This piece closes the motor of a robot's wrist joint, holds the shaft's rear bearing and guides the brake pin. From the housing's face round its 50 mm bore, away from the motor positive, the 17 x 26 x 5 bearing lies from -3 to 2 mm with a 0.7 mm spring washer behind it, the windings end at -4 mm and a brake star turns from 7 mm; the pin, 6.94 mm across and 7.8 mm long, stands 18 mm off the axis at 243°, its top at 6 mm when lowered with 0.6 mm free beneath, and takes 19 N sideways along the star's turn. A 3 mm solenoid rod, its axis 20.5 mm off the shaft's, presses the pin down on a 3.6 mm spring that stands in the shield, and a 20 mm thrust ring turns with the shaft from 2 to 7 mm. Three M3 threads lie on a 58 mm circle at 45°, 165° and 285°, motor leads rise 21.5 mm out at 132°, wiring passes beyond 30 mm at 0° to a 14 mm wide window, the housing is 69 mm wide inside, and 9,000 are needed yearly.

Nearly every surface is round, so the shield is turned from 6061-T6 bar, then milled and drilled. A 49.96 mm spigot centres it in the housing's bore, and a 66 mm flange takes the three screws with 1.5 mm to spare at the wall.

The pin sets the height. Its well is 8.4 mm deep, so flange and spigot together are 9 mm, which leaves a 0.6 mm floor and 1 mm above the windings. A 2 mm vent through the floor lets air out as the pin drops. The well is 7 mm wide, 6.8 mm in its last 0.5 mm, with a 0.5 mm chamfer at its mouth. Only 1.5 mm of wall parts it from the bearing's seat, but the star pushes the pin along that wall, not into it.

The bearing's seat is 5.7 mm deep, for bearing and spring washer. The 23 mm hole above it clears the thrust ring by 1.5 mm all round. Two notches run out through the edge: 9 mm wide for the motor leads and 14 mm for the wiring.

The part in CadQuery (millimetres):

```python
"""Small motor shield. The housing's face lies at z = 7.5; z points away from the motor."""

import math
import cadquery as cq

out = 47  # output face
post_r = 29
stands = (45, 165, 285)  # the plate has standoffs of its own, and stays put when the board is changed
hub = 4
bulkhead = 5
gear_len = 23.5
stator_r, stack, turns = 25, 10, 3.5  # frameless motor
bearing = (17, 26, 5)
solenoid_r, board_r = 20.5, 33  # brake, board
motor_at, brake_at = 132, 243  # angles
SHIELD_H, PRELOAD_GAP = 9, 0.7
PIN_D = 7
PIN_WELL = 8.4
VENT_D = 2
ROD_OFFSET = 2.5
NOTCH_W = 9
NOTCH_R = 2.2
LEAD_IN = 0.5

gear = hub - out  # face of the circular spline
seat = gear + gear_len  # underside of the bulkhead
floor = seat + bulkhead
iron = floor + 1 + turns  # underside of the stator's stack
plug = iron + stack + turns + 1  # underside of the motor shield
top = plug + SHIELD_H
sleeve = plug + bearing[2] - 2
lip_r = bearing[1] / 2 - 1.5
pin_r = solenoid_r - ROD_OFFSET
CLEARANCE = {3: 3.4}


def polar(r, a):
    return (r * math.cos(math.radians(a)), r * math.sin(math.radians(a)))


def notch(a, root, width):
    """Cable notch with rounded corners that runs out through the edge: angle, radius of the root, width."""
    return (
        cq.Workplane("XY")
        .center(root + 20, 0)
        .rect(40, width)
        .extrude(top + 1)
        .edges("|Z")
        .fillet(NOTCH_R)
        .rotate((0, 0, 0), (0, 0, 1), a)
    )


flange = (
    cq.Workplane("XY", origin=(0, 0, sleeve))
    .circle(board_r)
    .extrude(top - sleeve)
    .edges("%CIRCLE")
    .chamfer(0.3)
)
spigot = (
    cq.Workplane("XY", origin=(0, 0, plug))
    .circle(stator_r - 0.02)
    .extrude(sleeve - plug)
    .faces("<Z")
    .edges()
    .chamfer(0.4)
)

# bearing seat, open to the motor
part = (
    flange.union(spigot)
    .faces("<Z")
    .workplane(origin=(0, 0, 0))
    .cboreHole(2 * lip_r, bearing[1], bearing[2] + PRELOAD_GAP)
    .faces("<Z")
    .edges(cq.selectors.RadiusNthSelector(0))
    .chamfer(0.3)
)

part = part.cut(notch(0, stator_r + 2, 14)).cut(notch(motor_at, stator_r - 6.5, NOTCH_W))

part = (
    part.faces(">Z")
    .workplane(origin=(0, 0, 0))
    .pushPoints([polar(post_r, a) for a in stands])
    .hole(CLEARANCE[3])
    .pushPoints([polar(pin_r, brake_at)])
    .hole(VENT_D)
    # the brake pin's only guide; its mouth clears the end of the solenoid's rod
    .pushPoints([polar(pin_r, brake_at)])
    .cskHole(PIN_D, PIN_D + 2 * LEAD_IN, 90, depth=PIN_WELL - 0.5)
    .pushPoints([polar(pin_r, brake_at)])
    .hole(PIN_D - 0.2, PIN_WELL)
)

result = part
```
